Screws hang by their heads in a slotted rail that is shaken lengthwise by 0.15 mm each way. Something has to stop the heads riding up over each other. It travels with the rail. Datum: x from the slot, y from the middle of the rail's carrier, z from the rail's top.

Heads are 5.5 mm wide and 2.4 mm high. The carrier has a wall beside the rail, x = -14 to -3.65, y = ±29, whose top is at z = 2.7, with M3 threads at x = -9, y = ±15. The rail ends at y = -44.6. Before that, from y = -38, it enters a notch 8.5 mm wide in a fixed cover that reaches z = 2.9. At the other end a fixed plate stands at y = 38. A fixed sensor fork straddles the rail from y = 30.6 to 38, with 13 mm between its arms and its roof at z = 8.7. One per machine, 400 machines a year.

The carrier's wall already stands 0.3 mm above the heads. A flat strip screwed on top therefore sets the right gap with no bend and no adjustment. I cut it by laser from 2 mm stainless sheet, which doesn't rust where screws rub off its surface.

Over the rail it is 6 mm wide: enough to cover a 5.5 mm head, and 1.25 mm clear on each side in the cover's notch. It runs from y = -44 to 37.4. That leaves 0.6 mm to the fixed plate, four times the shake.

A tab reaches sideways to x = -14 for the two M3 screws, in 3.4 mm holes. The tab is 52 mm long and stops at y = ±26, so it ends 4.6 mm before the sensor's fork; only the narrow part passes between the arms. The free ends are 18 and 11 mm long, short enough to stay level at this thickness.

CAD program (OpenSCAD, mm):

```openscad
// Hold-down strip. z = 0 is its underside, which lies 2.7 above the rail's top; x and y are as in the brief.

$fn = 96;

plate = 8;
front_y = 196;
slider_face = 105;
rail_end_gap = 0.4;
rail_near = slider_face + rail_end_gap;
rail_clear = 0.6;
vibrator_y = 150;
carrier_wall = 14;
carrier_l = 58;
strip_screws = [[-9, -15], [-9, 15]];
strip_t = 2;
strip_w = 6;
clearance_m3 = 3.4;

end = carrier_l / 2 - 3;
half = strip_w / 2;
near = rail_near + rail_clear - vibrator_y;
far = front_y - plate - rail_clear - vibrator_y;

linear_extrude(strip_t)
    difference() {
        polygon([
            [-half, near], [half, near], [half, far], [-half, far],
            [-half, end], [-carrier_wall, end], [-carrier_wall, -end], [-half, -end]
        ]);
        for (p = strip_screws)
            translate(p) circle(d = clearance_m3);
    }
```
